- Holds a film or chip down on a flat table, in vacuum, by pressing on its top.
- Two per instrument, 120 a year.
- Datum: the table's centre and top face.
- Each clip sits on its own M2.5 post, 23.5 mm from the centre. Two round nuts, 6 mm across, grip it from above and below at any height.
- Samples are up to 5 mm thick. Small chips near the centre must be held too, so the tip has to come within about 3 mm of it.
- The clip is swung aside to load a sample.
- Force about 1 N: enough for thermal contact, not enough to crack a thin chip.
- Needles land close by, so it must hide little of the sample.
- From -160 to 450 °C, many cycles, without going slack or scratching.

A leaf spring that keeps its force at 450 °C is what is asked for. Ordinary spring steel would relax there, so I use nickel alloy 625. It is cut by laser from 0.3 mm strip and formed.

From hole to contact the leaf measures 21 mm, so pointed inward it presses 2.5 mm from the table's centre. Set 2 mm above the sample, it should press with about 0.9 N, to be measured. At the edge of the nut that gives 0.9 × 18 × 6 / (5.5 × 0.3²) = 200 MPa, modest for this alloy.

The leaf gives about 0.9 mm per newton, so that force takes 0.8 mm of deflection. With its bend only 2.0 mm below the underside at the hole, the leaf would just touch the sample at this height, so it is formed with the bend 2.8 mm below.

The leaf tapers from 5.5 mm at the root to 1.5 mm at the tip. This follows the falling bending moment and leaves the sample in view. The last 2 mm turn up, so a smooth bend touches the sample and no cut edge scrapes it. The 2.9 mm hole lets the clip swing round its post once the nuts are slack.

The part in FreeCAD (millimetres):

```python
"""Sample clip. The origin is the hole's centre on the underside, not the table's centre; z is up and the tip points along -x."""

import math

import FreeCAD as App
import Part
from FreeCAD import Vector

CLEAR = {2: 2.4, 2.5: 2.9, 3: 3.4, 4: 4.5, 6: 6.6}
CLIP_THREAD = 2.5
SAMPLE_CLIP_W = 5.5
SAMPLE_CLIP_TIP_W = 1.5
SAMPLE_CLIP_T = 0.3
SAMPLE_CLIP_DROP = 2  # from the underside at the hole to the sample, once set
SAMPLE_CLIP_PRELOAD = 0.8  # the free leaf reaches this much lower, which gives 0.9 N
SAMPLE_CLIP_LINE, SAMPLE_CLIP_BENDS = [(-23, -1.4 - SAMPLE_CLIP_PRELOAD), (-21, -SAMPLE_CLIP_DROP - SAMPLE_CLIP_PRELOAD - 0.05), (-4, 0), (3, 0)], [1.5] * 2
Z = Vector(0, 0, 1)


def inset(corners, distance):
    """The corners of a line that runs distance to the left of the given one."""
    normals = [Z.cross(b - a).normalize() for a, b in zip(corners, corners[1:])]
    before, after = [normals[0], *normals], [*normals, normals[-1]]
    return [c + (m + n) * (distance / (1 + m.dot(n))) for c, m, n in zip(corners, before, after)]


def rounded(corners, radii):
    """An outline with a radius at each corner."""
    edges = []
    last = corners[0]
    for before, corner, after, radius in zip(corners, corners[1:], corners[2:] + corners[:1], radii[1:]):
        if radius:
            u = (before - corner).normalize()
            v = (after - corner).normalize()
            half = u.getAngle(v) / 2
            start = corner + u * (radius / math.tan(half))
            middle = corner + (u + v).normalize() * (radius / math.sin(half) - radius)
            end = corner + v * (radius / math.tan(half))
            edges.append(Part.LineSegment(last, start).toShape())
            edges.append(Part.Arc(start, middle, end).toShape())
            last = end
        else:
            edges.append(Part.LineSegment(last, corner).toShape())
            last = corner
    edges.append(Part.LineSegment(last, corners[0]).toShape())
    return Part.Face(Part.Wire(edges))


def folded(points, thickness, radii):
    """The section of a sheet that lies to the left of the points, with these inside radii at its bends."""
    corners = [Vector(x, y, 0) for x, y in points]
    left = [(b - a).cross(c - b).z > 0 for a, b, c in zip(corners, corners[1:], corners[2:])]
    near = [0, *(r + thickness * turn for r, turn in zip(radii, left)), 0]
    far = [0, *(r + thickness * (not turn) for r, turn in zip(radii, left)), 0]
    return rounded([*corners, *inset(corners, thickness)[::-1]], near + far[::-1])


tip, _, root, heel = (x for x, _ in SAMPLE_CLIP_LINE)
edge = [(heel, SAMPLE_CLIP_W / 2), (root, SAMPLE_CLIP_W / 2), (tip - SAMPLE_CLIP_T, SAMPLE_CLIP_TIP_W / 2)]

section = folded(SAMPLE_CLIP_LINE, SAMPLE_CLIP_T, SAMPLE_CLIP_BENDS)
section.rotate(Vector(0, 0, 0), Vector(1, 0, 0), 90)
section.translate(Vector(0, -SAMPLE_CLIP_W / 2, 0))
clip = section.extrude(Vector(0, SAMPLE_CLIP_W, 0))

outline = [Vector(x, y, -2 * SAMPLE_CLIP_DROP) for x, y in [*edge, *((x, -y) for x, y in edge[::-1])]]
taper = Part.Face(Part.makePolygon(outline + outline[:1]))
clip = clip.common(taper.extrude(Vector(0, 0, 4 * SAMPLE_CLIP_DROP)))

clip = clip.cut(Part.makeCylinder(CLEAR[CLIP_THREAD] / 2, 3 * SAMPLE_CLIP_T, Vector(0, 0, -SAMPLE_CLIP_T)))

result = clip
Part.show(result)
```
